- Job: the spacer between a servomotor's rear shield and its encoder mount. It encloses the encoder's coupling.
- Length between the two joint faces: 23 mm. Datum: the encoder-side face.
- Both neighbours enter with 52 mm spigots, 6 long, sealed by O-rings.
- Outline to match: 70 mm square with a 13 mm notch in each corner. The 157 mm long motor body of the same product has this outline too, and M4 tie screws on the same circle.
- Four M3 screws pass right through, on a 58.5 mm circle at 45 degrees to the sides.
- One coupling screw, 13.5 from the datum, must be reached by a key from one side. A standard M10 × 1 plug, head 14 × 4, shuts that way and may not stand proud.
- Coolant splash; no load beyond the encoder's 0.2 kg.
- 300 a year.

Because the motor body needs the same outline and screw lines, one extrusion die can serve both parts. This one is a 23 mm slice of 6063 profile, so outline, hollow chambers and four 4.5 mm screw channels come with the stock.

Apart from the end faces, only the sealing bore and the key's window are machined. The bore is 52 mm right through and takes a spigot at each end. It leaves 2 mm of tube inside the chambers.

A plug can't seal in a hollow wall, so the profile has a solid web, 20 mm wide, in the middle of one side. The wall there is 35 - 26 = 9 mm thick. A 15 mm counterbore, 4 deep, hides the plug's head and leaves 5 mm for its M10 thread. The window sits at mid-length, 2 mm from the screw's station, and at 10 mm wide it still lets the key in.

CAD program (CadQuery, mm):

```python
"""Feedback housing."""

from math import cos, radians, sin
import cadquery as cq

EDGE = 0.5  # lead-in chamfer
CLEARANCE = {2: 2.2, 2.5: 2.7, 3: 3.4, 4: 4.5, 5: 5.5}  # holes for screws, ISO 273
CORNERS = (45, 135, 225, 315)


def polar(radius, angle):
    return radius * cos(radians(angle)), radius * sin(radians(angle))


SQUARE = 70
ROUND = 3
FLUTE_AT, FLUTE_R = 22, 5
FEEDBACK_L = 23
SPIGOT_D = 52
WALL, CHAMBER_W, CHAMBER_D, CHAMBER_R, WEB_W = 2.5, 39, 56, 1.5, 20
TIE_HOLES = [polar(29.25, a) for a in CORNERS]
TIE_BOSS_D = 8.5
ACCESS_D = 10
ACCESS_SEAT_D = 15
ACCESS_SEAT = 4


def fluted_body():
    flutes = (
        cq.Sketch()
        .rarray(2 * FLUTE_AT + SQUARE / 2, 2 * FLUTE_AT + SQUARE / 2, 2, 2)
        .rect(SQUARE / 2, SQUARE / 2)
        .reset()
        .vertices()
        .fillet(FLUTE_R)
    )
    return (
        cq.Workplane("XY")
        .rect(SQUARE, SQUARE)
        .extrude(FEEDBACK_L)
        .cut(cq.Workplane("XY").placeSketch(flutes).extrude(FEEDBACK_L))
        .edges("|Z and (>X or <X or >Y or <Y)")
        .fillet(ROUND)
    )


def body_chambers():
    """The extrusion's chambers, which leave a tie screw's channel in each corner, and a web for the coupling's window."""
    chambers = (
        cq.Sketch()
        .rect(SQUARE - 2 * WALL, CHAMBER_W)
        .rect(CHAMBER_W, SQUARE - 2 * WALL)
        .circle(CHAMBER_D / 2, mode="s")
        .push([(SQUARE / 4, 0)])
        .rect(SQUARE / 2, WEB_W, mode="s")
        .reset()
        .push(TIE_HOLES)
        .circle(TIE_BOSS_D / 2, mode="s")
        .reset()
        .vertices()
        .fillet(CHAMBER_R)
    )
    return cq.Workplane("XY").placeSketch(chambers).extrude(FEEDBACK_L)


housing = (
    fluted_body()
    .faces(">Z")
    .workplane(origin=(0, 0, FEEDBACK_L))
    .hole(SPIGOT_D)
    .edges("%CIRCLE")
    .edges(cq.selectors.RadiusNthSelector(-1))
    .chamfer(EDGE)
    .cut(body_chambers())
    .faces(">Z")
    .workplane(origin=(0, 0, FEEDBACK_L))
    .pushPoints(TIE_HOLES)
    .hole(CLEARANCE[4])
)

# window to the coupling's screw
housing = (
    housing.copyWorkplane(cq.Workplane("YZ", origin=(SQUARE / 2, 0, 0)))
    .pushPoints([(0, FEEDBACK_L / 2)])
    .cboreHole(ACCESS_D, ACCESS_SEAT_D, ACCESS_SEAT, SQUARE / 4)
)

result = housing
```
